Please design the shell at the very end of a robot arm, between the last wrist and the tool flange. It holds a force sensor and a small circuit board. We need 1,500 a year, one for each arm.

Datum: the tool flange's face, z = 0, with z toward the arm.
- Tool flange: Ø63, with an O-ring of 1.5 mm cord in a groove at z = 12.25. It moves slightly with the sensor and must not touch the shell. The shell stays behind z = 6.5.
- Sensor: a disc of Ø77.96, seated at z = 18. It has six M3 × 16 screws on Ø71, 6 mm past the seat, evenly spaced from 30°, and two 4 mm pins on the same circle, at 45° and 195°. Angles start at the socket and run anticlockwise, seen from the arm.
- Circuit board: Ø77.2, at z = 36. Beside the socket it is cut away from 25 mm off the axis outward, 26 mm wide.
- Wrist: a stub of Ø77.96 from z = 52 to a shoulder at z = 61.25, with eight radial M4 threads at z = 56.55, one of them in line with the socket. A rubber ring of 9.8 mm width covers the screws.
- M8 × 1 socket, pointing sideways at z = 34.

The wrist's peak is 56 N·m. IP54, outside Ø90 at most.

Everything here is round and coaxial, so I turn the shell from 6061-T6 tube, then drill and tap it.

The main bore is Ø78 with a 6 mm wall. It takes the sensor, the board and the wrist's stub in one diameter, so one chucking lines them up. At z = 18 it steps down to Ø63.6. That ledge is the sensor's seat, and is thick enough for M3 threads 7 mm deep. The smaller bore leaves 0.3 mm round the flange, which the O-ring closes without stopping the sensor from moving.

At the wrist end the outside steps down to Ø87.4, so the rubber ring lies over the screws. Eight countersunk holes take M4 screws. At 56 N·m of turning each carries 56 / (8 × 0.039) = 180 N.

For the socket I mill a small flat 44 mm from the axis and tap M8 × 1 through the wall.

The part in build123d (millimetres):

```python
"""Tool housing."""

import math
from functools import cache
from build123d import *

FLANGE_OFFSET = 116.55
LEAD_IN = 0.5
THREAD_PITCH = {2: 0.4, 3: 0.5, 4: 0.7, 5: 0.8, 6: 1, 8: 1.25}
CLEARANCE = {3: 3.4, 4: 4.5, 5: 5.5, 6: 6.6, 8: 9}
RING_SEAT = 1.3
LIP_INSET, THROAT_INSET, LIP_TIP, LIP_FLANK = 12.5, 16, 2.4, 15
CLAMP_WIDTH = 11
SPIGOT, RECESS = 2.5, 3.5
SLEEVE, RADIAL_SCREWS, RADIAL_SINK = 9.7, 8, 8.5
BEARING_WIDTH, SEAL_WIDTH, PRELOAD_GAP, STEADY_WIDTH, TUBE_HUB = 7, 4, 1.5, 4, 3
RETAINER_ROOM = 2
GEAR_PILOT = 4
OUTER_SCREWS = 12
INNER_SCREWS = 16
CORD = 1.5
CORD_GROOVE = 2
STAR_HIGH = 5.2
STAR_THICK = 2
SHIM = 1
DISC_CONE = 0.25
SOLENOID_SPAN = 21
BOARD_POST = 18
PLATE_POST = 8
BOARD_THICK = 1.6
POLE, TRACK_GAP, READER, READ_GAP = 1.28, 3.6, 0.9, 0.4  # the iC-MU's pole width, and the distance of its two rows of sensors
CODE_RING = 4
CODE_CAP = 1.5
EARTH_INSET = 7.5


def tan(degrees):
    return math.tan(math.radians(degrees))


def polar(r, degrees, z=0):
    return (r * math.cos(math.radians(degrees)), r * math.sin(math.radians(degrees)), z)


class Size:
    """One size of joint module. Its axis is z, with the lid above and the output below; the neck points to +x at z = 0.
    plugs: x, y and turn of the board's sockets for power (shaft side, neck side), bus (the same), motor and brake.
    discs: outside and inside diameter, thickness, newtons and number of the brake's nested disc springs.
    earth_arms: the wire plate's arms that carry the earth screws of the shaft's and the neck's side.
    pole_pairs: of the master tracks of the motor's and the output's encoder ring."""

    def __init__(self, **sizes):
        vars(self).update(sizes)
        self.clamped = self.band > CLAMP_WIDTH
        self.face = self.mouth - self.band / 2
        self.nose = self.face - SPIGOT if self.clamped else self.mouth - self.band + 0.5
        self.gear_face = self.mouth + self.disc
        self.spline_top = self.gear_face + self.spline_width
        self.brim_top = self.ledge - self.plate
        self.cord_r = (self.plate_cord + CORD) / 2
        self.brim_r = self.cord_r - CORD_GROOVE
        self.race_top = self.brim_top - self.brim
        self.race_low = self.race_top - self.race_width
        self.stack_low = self.ledge + 1.5 + self.coil
        self.stack_top = self.stack_low + self.stack
        self.lead_height = self.stack_top + 2
        self.front_bearing = self.gear_face + GEAR_PILOT - BEARING_WIDTH
        self.front_seal = self.front_bearing - PRELOAD_GAP - SEAL_WIDTH
        self.hub = self.nose - TUBE_HUB
        self.rear_seal = self.ledge + 2.5
        self.cam_low = self.gear_face + GEAR_PILOT + 1
        self.cam_top = self.spline_top + 3
        self.seat_r, self.collar_r = self.shaft_r + 1.5, self.shaft_r + 2.5
        self.cam_seat = self.cam_low + 1.2
        self.cam_key = (self.cam_seat + self.cam_top) / 2
        self.ceiling = self.deck - BEARING_WIDTH
        self.roof = self.ceiling + self.wall
        self.rear_bearing = self.ceiling + RETAINER_ROOM
        self.spacer = self.rear_bearing + BEARING_WIDTH
        self.star = self.deck + STAR_HIGH
        self.top_plate = self.star + STAR_THICK
        across, _, thick, _, count = self.discs
        self.shim_r = math.ceil(across + 0.5) / 2
        self.disc_heights = [self.top_plate + SHIM + k * thick for k in range(count)]
        self.clip_seat = self.disc_heights[-1] + thick + DISC_CONE
        self.board = self.deck + BOARD_POST
        tracks = [pairs * POLE / math.pi for pairs in self.pole_pairs]
        motor_reader, output_reader = (round(4 * (track - TRACK_GAP / 2)) / 4 for track in tracks)
        self.readers = ((0, motor_reader), (-output_reader, 0))
        self.code_r = [math.ceil(track + TRACK_GAP / 2) for track in tracks]
        self.cap = CODE_CAP * (tracks[0] - 1.5 * TRACK_GAP < self.shaft_r)  # the inner track then lies over the shaft's end
        self.motor_ring = self.board - READER - READ_GAP - CODE_RING - self.cap
        self.shaft_top = self.motor_ring + CODE_RING - 0.5
        self.steady = self.shaft_top - STEADY_WIDTH
        self.output_ring = self.board + BOARD_THICK + READER + READ_GAP
        self.wire_plate = self.board + BOARD_THICK + PLATE_POST
        self.board_r = self.post_r + 3.8
        self.way_x = self.brake_r - 2  # the board is cut away beyond this for the wires
        self.post_spots = [polar(self.post_r, a) for a in self.posts]
        # A lug's wire leaves along x: toward the shaft, or across its arm toward the neck
        self.earths = [Rot(0, 0, arm) * Pos(self.post_r - EARTH_INSET, 0) * Rot(0, 0, turn) for arm, turn in zip(self.earth_arms, (180, -90))]
        self.outer_angles = [self.posts[0] + k * 360 / OUTER_SCREWS for k in range(OUTER_SCREWS)]
        self.outer_spots = [polar(self.outer_r, a) for a in self.outer_angles]
        steps = INNER_SCREWS + 2 * self.clamped  # two places are left for the dowels
        angles = [(k + (not self.clamped) / 2) * 360 / steps for k in range(steps)]
        self.inner_spots = [polar(self.inner_r, a) for a in angles if a % 180]
        self.dowel_spots = [(self.inner_r, 0, 0), (-self.inner_r, 0, 0)]
        self.brake = Rot(0, 0, self.brake_angle) * Pos(self.brake_r, 0, self.deck)
        self.solenoid_posts = [self.brake * Pos(0, side * SOLENOID_SPAN / 2) for side in (1, -1)]


SMALL = Size(
    name="Small", r=45, mouth=-55, neck=54.85, band=10, rim=32, slant=19, rim_shift=0.8, top=59, lean=0, crown=9,
    post_r=36.5, posts=(60, 180, 300), lid_posts=(10, 10, 10),
    wall=3, pilot=39, disc=4.5, ledge=-20, deck=12, brake_r=33.5, brake_angle=120, star_hub=14,
    pitch_r=21.5, spline_r=32, spline_width=12, gear_r=41.5, race_width=11.5, brim=2, plate=4,
    screw=3, screw_length=25, inner_r=27, inner_seat=-57, outer_r=37.7, plate_cord=66, discs=(31.7, 20.4, 0.4, 80, 2),
    stator_r=30, gap_r=19, stack=14, coil=4, shaft_r=10, bearing_r=16, clip=1.2, groove=0.5,
    track_r=9, front_seal_r=13, rear_seal_r=16, steady_r=7.5, tube_r=5, waist_r=5.8, bore_r=3.75, pole_pairs=(32, 32), bundle=2.6, grommet=10, arch=24,
    plugs=((-21, -10, 180), (23, 0, 0), (-29, -10, 90), (23, 9.5, 90), (20.5, -15.5, -60), (-9.5, 16.5, 30)), earth_arms=(180, 60))
ISO_SPIGOT_R = 31.5
ISO_DEPTH = 6.5
TOOL_EDGE = FLANGE_OFFSET + SMALL.mouth - SMALL.band
SENSOR_SEAT = 18
SENSOR_SCREW_R = 35.5
SENSOR_PIN = 4
RIM_SPOTS = [polar(SENSOR_SCREW_R, 30 + 60 * k) for k in range(6)]
SENSOR_RIM_PINS = [polar(SENSOR_SCREW_R, a) for a in (45, 195)]
SOCKET_HEIGHT = 34
SOCKET_FLAT = 44
ABOVE = (Align.CENTER, Align.CENTER, Align.MIN)
BELOW = (Align.CENTER, Align.CENTER, Align.MAX)
SIDEWAYS = Location(Plane.YZ)  # turns z to +x


def section(corners):
    """A section in the XZ plane. A corner is (r, z); a third number is its chamfer or, if negative, its radius."""
    with BuildSketch(Plane.XZ) as half:
        with BuildLine():
            Polyline(*[c[:2] for c in corners], close=True)
        make_face()
        for r, z, size in (c for c in corners if len(c) == 3):
            corner = half.vertices().sort_by_distance((r, z, 0))[0]
            chamfer(corner, size) if size > 0 else fillet(corner, -size)
    return half.sketch


def tap_drill_depth(d, depth):
    return depth + 2 * THREAD_PITCH[d]


@cache
def tapped(d, depth):
    """A blind tapped hole, from z = 0 downward."""
    with BuildPart() as hole:
        Cylinder(d / 2, depth, align=BELOW)
        Cylinder((d - THREAD_PITCH[d]) / 2, tap_drill_depth(d, depth), align=BELOW)
    return hole.part


def raised(spots, z):
    return [(x, y, z) for x, y, _ in spots]


def lip(s, z, way):
    """Corners of the tapered lip that a clamp grips, from its face at z out to the edge of the band."""
    root = LIP_TIP + (THROAT_INSET - LIP_INSET) * tan(LIP_FLANK)
    return [(s.r - LIP_INSET, z, 0.3), (s.r - LIP_INSET, z + way * LIP_TIP), (s.r - THROAT_INSET, z + way * root), (s.r - THROAT_INSET, z + way * s.band / 2)]


def port_bore(s):
    return s.pilot - 2


@cache
def port(s):
    """The end of the shell that takes the wrist's stub; z = 0 is where the rubber ring's seat begins."""
    with BuildPart() as end:
        if s.clamped:
            face = s.band / 2
            revolve(section([(port_bore(s), 0), (port_bore(s), face - RECESS), (s.pilot, face - RECESS), (s.pilot, face, LEAD_IN), *lip(s, face, -1)]), Axis.Z)
        else:
            seat = s.r - RING_SEAT
            revolve(section([(s.pilot, 0), (seat, 0), (seat, SLEEVE), (s.pilot, SLEEVE, LEAD_IN)]), Axis.Z)
            with Locations(*radial_places(s.band / 2, seat)):
                CounterSinkHole(CLEARANCE[4] / 2, RADIAL_SINK / 2, 6, 90)
    return end.part


def radial_places(z, r):
    return [Rot(0, 0, k * 360 / RADIAL_SCREWS) * Pos(r, 0, z) * SIDEWAYS for k in range(RADIAL_SCREWS)]


def tool_housing_profile():
    s = SMALL
    return [(ISO_SPIGOT_R + 0.3, ISO_DEPTH, 0.3), (s.r, ISO_DEPTH, 2.5), (s.r, TOOL_EDGE), (s.pilot, TOOL_EDGE), (s.pilot, SENSOR_SEAT), (ISO_SPIGOT_R + 0.3, SENSOR_SEAT, LEAD_IN)]


@cache
def make_tool_housing():
    with BuildPart() as housing:
        revolve(section(tool_housing_profile()), Axis.Z)
        with Locations((0, 0, TOOL_EDGE)):
            add(port(SMALL))
        with Locations(*raised(RIM_SPOTS, SENSOR_SEAT)):
            add(tapped(3, 7), mode=Mode.SUBTRACT)
        with Locations(*raised(SENSOR_RIM_PINS, SENSOR_SEAT)):
            Cylinder(SENSOR_PIN / 2, 6, align=BELOW, mode=Mode.SUBTRACT)
        with Locations(Pos(SOCKET_FLAT, 0, SOCKET_HEIGHT) * SIDEWAYS):
            Cylinder(6.5, 2, align=ABOVE, mode=Mode.SUBTRACT)
            Hole(4, 7)  # M8 x 1
    return housing.part


result = make_tool_housing()
```
